The front bearing of a servo motor needs its outer ring clamped from behind, against a 68 N axial load and knocks on the shaft. Take the bearing's rear face as datum. The outer ring's face runs from 28.6 to 35 mm across; the inner ring, 21.4 mm, and a 19.5 mm shaft collar turn inside it. The boss round the bearing ends 0.25 mm short of the datum and has three M2.5 threads on a 41 mm circle. The potted winding begins 2.8 mm behind the datum, and pegs on it reach nearer still, outside a 50.6 mm circle. We need 60,000 a year and our presses stop at 63 tonnes.

Only 2.8 mm is free behind the bearing, so the clamp is a flat ring with flush screws: S355, 2.5 mm thick, 49 mm outside and 30 mm inside. It overlaps the outer ring by 2.5 mm and stays 4.3 mm clear of the inner one. The outside passes inside the pegs by 0.8 mm.

Three countersinks, 5.6 mm across, end 0.2 mm outside the bearing's edge, so the plate keeps its full thickness over the bearing. At 0.2 N m each, the screws clamp with about 3 × 0.2 / (0.2 × 0.0025) = 1200 N, far above the 68 N.

A compound die blanks bore and rim together with some 25 tonnes. The holes are drilled and countersunk in a jig, and zinc plating keeps off rust.

The part in OpenSCAD (millimetres):

```openscad
// Bearing retainer. Its three screws, tightened to 0.2 N m, clamp the outer ring with 1200 N.

$fn = 96;
eps = 0.01;

CLEAR = 2.9;  // M2.5
CARRIER_PCD = 41;
CARRIER_SCREWS = 3;
RETAINER_D = 49;
RETAINER_BORE = 30;
RETAINER_T = 2.5;
RETAINER_SINK = 5.6;

module circle_of(pcd, count, first) {
    for (k = [0 : count - 1])
        rotate([0, 0, first + 360 * k / count])
            translate([pcd / 2, 0, 0])
                children();
}

// 90 degree countersunk through hole, its head at z = t
module countersunk_hole(d, sink, t) {
    depth = (sink - d) / 2;
    translate([0, 0, -eps])
        cylinder(d = d, h = t + 2 * eps);
    translate([0, 0, t - depth])
        cylinder(r1 = d / 2, r2 = sink / 2 + eps, h = depth + eps);
}

module retainer() {
    difference() {
        linear_extrude(RETAINER_T)
            difference() {
                circle(d = RETAINER_D, $fn = 192);
                circle(d = RETAINER_BORE, $fn = 192);
            }
        circle_of(CARRIER_PCD, CARRIER_SCREWS, -90)
            countersunk_hole(CLEAR, RETAINER_SINK, RETAINER_T);
    }
}

retainer();
```
